Lower half of the sealed motor housing in a pool robot. Datum: pump axis at the lid joint; X forward, Y left, Z up, in mm.

- Lid outline corners with radii: (84,−122,R10), (92,0,R400), (82,92,R40), (−8,92,R45), (−44,0,R90), (−12,−122,R26). Six 3.5 mm screws at (93.5,−108), (99,−25), (79.5,87.5), (−8,91), (−50,0), (−13,−123), and between each two a 20 mm wide clip over both flanges, hooked under this one at Z −4; 3 mm seal cord.
- Pump motor: Ø57, hanging to Z −81.
- Also under the lid: steering motor, Ø25 at (46.4, 15.1), hanging to Z −44; board, 64 × 54 about (34, 56), its underside at Z −24.
- Drive motor: Ø42, axis along Y at X 49.4, Z −32.4, inserted from the right. Its 3 mm plate, Ø46.8 with two 8.2 mm notches, seats at Y −129.
- A bearing housing closes that end: O-ring 47 × 2, three 3.5 mm screws on Ø64 at 20, 140 and 225° from forward.
- Posts at Z −5: (−40, 84), (−42, −98), (108, 28), (108, −45).
- Keep clear: floor at Z −107; brush tunnel, radius 49 about X 110.8, Z −82.1.
- 49 kPa outside; 1.8 N m motor reaction.
- 60,000 a year.

The tub must stay tight and stiff under 49 kPa, so it is moulded in glass-filled polypropylene with 3 mm walls.

The main floor lies 60 mm below the joint, just under the drive motor. Only the pump motor needs more, so it gets a round well down to 89 mm. A round wall takes pressure well: 0.049 × 32.5 / 3 = 0.5 MPa. The front lower edge is bevelled at 45 degrees to clear the brush tunnel.

A flange reaches 9 mm outside the outline and holds the seal groove, 3.8 mm wide and 2.4 mm deep, which squeezes the cord by 20 %. The six screw bosses stand outside the groove, so they cannot leak.

At the drive end a 47 mm spigot, 7 mm long, carries the O-ring. Two lugs on it enter the plate's notches. At 1.8 N m each takes 41 N, about 12 MPa on its small side face. One slide forms this whole end. Four feet rest on the posts.

The model, in CadQuery:

```python
"""Motor tub. Sealed housing of the three motors and the board.

X counts from the robot's front axle and Z from the pool floor, so the brief's datum lies at X -84, Z 124.
The snout is the bearing housing that closes the drive end.
"""

import math
import cadquery as cq

DRAFT = 0.7
FAR = 600  # reaches past every piece
BIG_SCREW = 4.2
SCREW = 3.5
PILOT, BOSS, CLEAR = 0.78, 2.2, 1.12  # pilot hole, boss and clearance hole, in screw diameters
TRACK_PITCH = 10.67
FRONT_TEETH = 40
TRACK_BAND = 4
TREAD_HEIGHT = 2.7
TRACK_STRETCH = 1  # it is moulded so much smaller all round than it lies on the wheels, which tensions it to about 20 N
TRACK_BACK = TRACK_BAND - TRACK_STRETCH
FRONT_R = FRONT_TEETH * TRACK_PITCH / math.tau - TRACK_BAND / 2
FRONT_Z = FRONT_R + TRACK_BACK + TREAD_HEIGHT
MODULE = 2.5
RING_TEETH = 43
PINION_TEETH = 11
GEAR_CENTRES = MODULE * (RING_TEETH - PINION_TEETH) / 2
PINION_ANGLE = 150
PINION_X, PINION_Z = GEAR_CENTRES * math.cos(math.radians(PINION_ANGLE)), FRONT_Z + GEAR_CENTRES * math.sin(math.radians(PINION_ANGLE))
UNIT_PLAN = [(0, -122, 10), (8, 0, 400), (-2, 92, 40), (-92, 92, 45), (-128, 0, 90), (-96, -122, 26)]
UNIT_END, UNIT_FLOOR, UNIT_TOP, UNIT_FLANGE, UNIT_WALL = -122, 66, 124, 9, 3
UNIT_FEET = [(-124, 84), (-126, -98), (24, 28), (24, -45)]
UNIT_SCREWS = [(9.5, -108), (15, -25), (-4.5, 87.5), (-92, 91), (-134, 0), (-97, -123)]  # these press the O-ring, with a clip between each two
SEAL_GROOVE = (3.8, 2.4)
GEARBOX_D = 42
SPIGOT_LENGTH = 7
GEARBOX_Y = UNIT_END - SPIGOT_LENGTH
SPIGOT_D = 47
SNOUT_SCREWS = (20, 140, 225)
SNOUT_PCD = 64
GLAND, GLAND_DEPTH = (2.4, 5.2), 1.6  # for the snout's O-ring: from and to, off the tub's face
PUMP_X = -84
PUMP_D = 57
PUMP_LENGTH = 81
UPRIGHT = cq.Location()
ACROSS = cq.Location(cq.Plane.XZ())  # places shapes in side view; its Z runs to the robot's right


def slope(degrees):
    return math.tan(math.radians(degrees))


def polar(radius, degrees):
    return radius * math.cos(math.radians(degrees)), radius * math.sin(math.radians(degrees))


def outline(corners, grow=0.0, z=0.0):
    """A closed wire through corners (x, y) or (x, y, radius), moved outward by grow."""
    points = [cq.Vector(c[0], c[1], z) for c in corners]
    sense = math.copysign(1, sum(a.cross(b).z for a, b in zip(points, points[1:] + points[:1])))
    turns = []
    for k, corner in enumerate(corners):
        come, go = (points[k] - points[k - 1]).normalized(), (points[(k + 1) % len(points)] - points[k]).normalized()
        tip = points[k] + cq.Vector(come.y + go.y, -come.x - go.x, 0) * (sense * grow / (1 + come.dot(go)))
        if len(corner) < 3 or not corner[2]:
            turns.append([tip])
            continue
        radius = max(corner[2] + grow * math.copysign(1, sense * come.cross(go).z), 0.3)
        half = math.acos(come.dot(go)) / 2
        leg = radius * math.tan(half)
        turns.append([tip - come * leg, tip + (go - come).normalized() * (radius * (1 / math.cos(half) - 1)), tip + go * leg])
    edges = []
    for turn, following in zip(turns, turns[1:] + turns[:1]):
        if len(turn) == 3:
            edges.append(cq.Edge.makeThreePointArc(*turn))
        if (turn[-1] - following[0]).Length > 1e-6:
            edges.append(cq.Edge.makeLine(turn[-1], following[0]))
    return cq.Wire.assembleEdges(edges)


def prism(corners, z0, z1, draft=DRAFT, grow=0.0):
    """An outline at z0, drawn to z1 and narrowing by the draft on the way."""
    foot = outline(corners, grow, z0)
    if not draft:
        solid = cq.Solid.extrudeLinear(foot, [], cq.Vector(0, 0, z1 - z0))
    else:
        solid = cq.Solid.makeLoft([foot, outline(corners, grow - abs(z1 - z0) * slope(draft), z1)], True)
    return cq.Workplane(obj=solid)


def turned(profile, x=0.0, y=0.0, on=UPRIGHT):
    """A profile of (radius, z) revolved about an upright axis through x, y."""
    body = cq.Workplane("XZ").polyline(profile).close().revolve(360, (0, 0, 0), (0, 1, 0))
    return cq.Workplane(obj=body.val().moved(on * cq.Location((x, y, 0))))


def peg(x, y, d, z0, z1, draft=DRAFT, on=UPRIGHT):
    """A round post, or the pin that cores a hole: d across at z0 and narrowing toward z1."""
    return turned([(0, z0), (d / 2, z0), (d / 2 - abs(z1 - z0) * slope(draft), z1), (0, z1)], x, y, on)


def screw_boss(x, y, screw, face, root, on=UPRIGHT):
    """A boss that widens from its face to its root."""
    return peg(x, y, BOSS * screw, face, root, -DRAFT, on)


def pilot(x, y, screw, face, floor, on=UPRIGHT):
    """The cored hole in which a screw forms its thread, with a lead-in."""
    r, way = PILOT * screw / 2, math.copysign(1, floor - face)
    return turned([(0, face), (r + 0.5, face), (r, face + way * 0.5), (r - abs(floor - face) * slope(0.5), floor), (0, floor)], x, y, on)


def round_pinion(radius, degrees):
    x, z = polar(radius, degrees)
    return PINION_X + x, PINION_Z + z


def unit_form(inset):
    """The tub of the motor unit: bevelled over the brush tunnel, flat where the gearbox sits, with a well for the pump motor."""
    floor, bevel = UNIT_FLOOR + inset - UNIT_WALL + 1, inset * math.sqrt(2)
    tunnel = cq.Workplane("XZ").polyline([(-40, 48 + bevel), (30, 118 + bevel), (30, 48)]).close().extrude(FAR, both=True)
    well = peg(PUMP_X, 0, PUMP_D + 11 - 2 * inset, floor + 1, UNIT_TOP - PUMP_LENGTH - 8 + inset, 2)
    return prism(UNIT_PLAN, UNIT_TOP + bool(inset), floor, grow=-inset).cut(tunnel).union(well)


def motor_way():
    """The bore through which the gear motor slides in."""
    return peg(PINION_X, PINION_Z, GEARBOX_D + 0.3, -UNIT_END - 10, -GEARBOX_Y, -0.55, ACROSS)


wide, deep = SEAL_GROOVE
face, r, shoulder = -UNIT_END, SPIGOT_D / 2, SPIGOT_D / 2 + GLAND_DEPTH - 0.15

unit = unit_form(0).union(prism(UNIT_PLAN, UNIT_TOP, UNIT_TOP - 4, 0, UNIT_FLANGE))
for x, y in UNIT_FEET:
    if x > 0:
        foot = [(x + 7, y - 7, 6), (x + 7, y + 7, 6), (x - 22, y + 7), (x - 22, y - 7)]
    else:
        foot = [(x - 7, y - 7, 6), (x + 26, y - 7), (x + 26, y + 7), (x - 7, y + 7, 6)]
    unit = unit.union(prism(foot, UNIT_TOP - 5, UNIT_TOP - 2, 0))

unit = unit.union(peg(PINION_X, PINION_Z, SPIGOT_D + 9, face - 2.5, face + 0.4, 0, ACROSS))
unit = unit.union(
    turned([(0, face), (shoulder, face), (shoulder, face + GLAND[0]), (r, face + GLAND[0]), (r, face + GLAND[1]),
            (r - 0.5, face + SPIGOT_LENGTH), (0, face + SPIGOT_LENGTH)], PINION_X, PINION_Z, ACROSS)
)
# These key the motor plate
unit = unit.union(
    cq.Workplane("XZ")
    .workplane(offset=face + 5)
    .pushPoints([(PINION_X + way * (r - 1.45), PINION_Z) for way in (-1, 1)])
    .rect(1.3, 8)
    .extrude(SPIGOT_LENGTH - 2.4, taper=DRAFT)
)
# The snout's bosses run back until they are lost in the wall
for angle in SNOUT_SCREWS:
    unit = unit.union(screw_boss(*round_pinion(SNOUT_PCD / 2, angle), SCREW, face + 10, face - 9, ACROSS))
for x, y in UNIT_SCREWS:
    unit = unit.union(screw_boss(x, y, SCREW, UNIT_TOP - 13, UNIT_TOP - 4))
    unit = unit.union(peg(x, y, 9, UNIT_TOP - 4, UNIT_TOP, 0))

unit = unit.cut(unit_form(UNIT_WALL))
for x, y in UNIT_SCREWS:
    unit = unit.cut(pilot(x, y, SCREW, UNIT_TOP, UNIT_TOP - 11))
unit = unit.cut(
    prism(UNIT_PLAN, UNIT_TOP + 1, UNIT_TOP - deep, 0, 1 + wide).cut(prism(UNIT_PLAN, UNIT_TOP + 1, UNIT_TOP - deep, 0, 1))
)
unit = unit.cut(motor_way())
for angle in SNOUT_SCREWS:
    unit = unit.cut(pilot(*round_pinion(SNOUT_PCD / 2, angle), SCREW, face + 10, face - 1.2, ACROSS))
unit = unit.cut(
    cq.Workplane("XY", origin=(0, 0, UNIT_TOP - 8))
    .pushPoints(UNIT_FEET)
    .circle(round(CLEAR * BIG_SCREW, 1) / 2)
    .extrude(8)
)

result = unit
```
